Position switches on a small gripper are slim, smooth barrels that a screw point would dent. This piece sits between switch and screw.

- Switch: 4 mm barrel, pushed in from the front and set by hand before clamping.
- Seat in the aluminium housing: 5 mm bore, 5.2 mm deep from the front face, ending in a shoulder with a 4.2 mm opening.
- Clamp: an M2.5 set screw from above, leaning 34° from upright at one seat and 55° at the other. One design must serve both.
- Nothing may stand out of the front face.
- The switch must come out again when the screw is loosened.
- Dry indoor use; 2,000 a year.

The sleeve must close on the barrel under one small screw and spring back afterwards. A thin steel tube with a slit does this. It is turned from free-cutting steel, reamed to 4 mm, slit along one side and blackened.

The outside is 4.9 mm, which slides into the 5 mm seat and leaves a 0.45 mm wall that bends easily. The slit is 1 mm wide and runs the full length. Fitted with the slit at the bottom, the sleeve shows solid wall to the screw at either lean, so one design serves both seats.

At 5.1 mm long it rests on the shoulder and stays 0.1 mm below the front face. Small chamfers at both ends help the switch and the sleeve enter.

CAD program (CadQuery, mm):

```python
"""Switch sleeve. Down from its outer face at z = 0; the slit lies toward -y."""

import cadquery as cq

SEAT_DEPTH = 5.2
SLEEVE_D, SLEEVE_SLIT, SLEEVE_EDGE = 4.9, 1, 0.1
SLEEVE_INSET = 0.1
SWITCH_D = 4  # smooth-barrel inductive switch
SLEEVE_L = SEAT_DEPTH - SLEEVE_INSET

slit = (
    cq.Workplane("XY")
    .center(0, -SLEEVE_D / 2)
    .rect(SLEEVE_SLIT, SLEEVE_D)
    .extrude(-SLEEVE_L)
)

sleeve = (
    cq.Workplane("XY")
    .circle(SLEEVE_D / 2)
    .circle(SWITCH_D / 2)
    .extrude(-SLEEVE_L)
    .edges("%CIRCLE")
    .chamfer(SLEEVE_EDGE)
    .cut(slit)
)

result = sleeve
```
